A servo motor hangs from its front plate, which centres it on the machine and holds the front shaft bearing against 365 N sideways and 3.5 N m of torque. Taking the face against the motor body as zero, the machine's face is at 13 mm, with a 60 j6 pilot 2.5 mm high and four M5 screws on a 75 mm circle at 45°; the body behind has a 60.5 mm bore and M3 threads at (±30.3, ±19.1) and (±19.1, ±30.3), and the 35 × 11 mm bearing, which must not move axially, has its front face 10 mm behind the pilot's. Its retaining ring is 1.1 mm thick and has no lugs, and a wave spring at the rear bearing pushes the shaft forward with 75 N. A 56 mm wheel turns 9.5 mm behind zero, the body is 70 mm square, and 600 are needed a year.

The pilot, the bearing seat and the spigot into the body must share one axis, so I turn all three in one chucking from 6061-T6 bar, then mill the outline and holes.

The bearing reaches 5.5 mm behind the plate. A 42 mm boss, 8 mm long, carries it there with 3.5 mm of wall and stops 1.5 mm short of the wheel. A 31 mm shoulder holds the outer ring at the back, and a 37 mm groove takes a retaining ring at the front. The groove is 1.2 mm wide, which leaves the 1.1 mm ring 0.1 mm of play; the spring holds the bearing forward against the ring until a push on the shaft exceeds 75 N. Then the bearing slides back 0.1 mm to the shoulder, so as drawn it misses the need not to move. A shim ring of 35 mm outside diameter, picked to fill the measured gap, must go between the bearing's outer ring and the retaining ring. The standard 1.5 mm ring for a 35 mm bore doesn't go in. The seat is 35.01 mm.

M3 heads sit in bores 3.2 mm deep, just under the mounting face. A shallow relief round the pilot's foot lets the machine's edge seat flat; it starts 0.1 mm off the pilot so that its cutter can't mark the turned size. The flange is left unpainted.

CAD program (CadQuery, mm):

```python
"""Front flange."""

from math import cos, radians, sin
import cadquery as cq

SLIP = 0.05  # spigots in their bores
BEARING_SLIP = 0.01
LEAD_IN, EDGE_BREAK = 0.5, 0.3
M3_CLEAR = 3.4
HEAD_BORE_DEPTH = 3.2
FRAME = 70
FLANGE_T = 13
FLANGE_R = 10
PILOT_D, PILOT_H = 60, 2.5
RELIEF_W, RELIEF_DEPTH = 1, 0.3  # round the pilot's foot
RELIEF_BORE = PILOT_D + 0.2  # its cutter stays clear of the finished pilot
BOLT_CIRCLE, BOLT_HOLE_D = 75, 5.5
SCREW_OUT, SCREW_ASIDE, FLANGE_HEAD_BORE_D = 30.3, 19.1, 6.5  # a pair of screws at each corner
RECESS_DEPTH = 10  # from the pilot's face to the bearing
FRONT_BEARING = (15, 35, 11)  # 6202: bore, outside, width
FRONT_SPIGOT_H = 3
FRONT_BOSS_D, FRONT_BOSS_H, FRONT_SHOULDER_D = 42, 8, 31
RING_GROOVE_D = 37
RING_GROOVE_W = 1.2
FRONT_SEAT = FLANGE_T + PILOT_H - RECESS_DEPTH - FRONT_BEARING[2]
FRONT_BORE_D = 60.5


def polar(r, angle):
    return r * cos(radians(angle)), r * sin(radians(angle))


def circle_of(r, count, first=0):
    return [polar(r, first + k * 360 / count) for k in range(count)]


def corners(dx, dy):
    return [(sx * dx / 2, sy * dy / 2) for sx, sy in ((1, 1), (-1, 1), (-1, -1), (1, -1))]


MOUNTING_HOLES = circle_of(BOLT_CIRCLE / 2, 4, 45)
END_SCREWS = [p for pair in zip(corners(2 * SCREW_OUT, 2 * SCREW_ASIDE), corners(2 * SCREW_ASIDE, 2 * SCREW_OUT)) for p in pair]


def level(z):
    return cq.Workplane("XY", origin=(0, 0, z))


def ring(outside, bore, height, z):
    return level(z).circle(outside / 2).circle(bore / 2).extrude(height)


top, seat_d, spigot_d = FLANGE_T + PILOT_H, FRONT_BEARING[1] + BEARING_SLIP, FRONT_BORE_D - SLIP
pilot = level(0).circle(PILOT_D / 2).extrude(top)
spigot = level(0).circle(spigot_d / 2).extrude(-FRONT_SPIGOT_H).faces("<Z").edges().chamfer(LEAD_IN)
boss = level(0).circle(FRONT_BOSS_D / 2).extrude(-FRONT_BOSS_H)

flange = (
    level(0)
    .rect(FRAME, FRAME)
    .extrude(FLANGE_T)
    .edges("|Z")
    .fillet(FLANGE_R)
    .union(pilot)
    .union(spigot)
    .union(boss)
    .copyWorkplane(level(top))
    .cboreHole(FRONT_SHOULDER_D, seat_d, top - FRONT_SEAT)
    .faces(">Z")
    .edges()
    .chamfer(LEAD_IN)
    .cut(level(top - RECESS_DEPTH).circle(RING_GROOVE_D / 2).extrude(RING_GROOVE_W))
    .cut(ring(RELIEF_BORE + 2 * RELIEF_W, RELIEF_BORE, RELIEF_DEPTH, FLANGE_T - RELIEF_DEPTH))
    .copyWorkplane(level(FLANGE_T))
    .pushPoints(MOUNTING_HOLES)
    .cskHole(BOLT_HOLE_D, BOLT_HOLE_D + 2 * EDGE_BREAK, 90)
    .copyWorkplane(level(FLANGE_T))
    .pushPoints(END_SCREWS)
    .cboreHole(M3_CLEAR, FLANGE_HEAD_BORE_D, HEAD_BORE_DEPTH)
)

result = flange
```
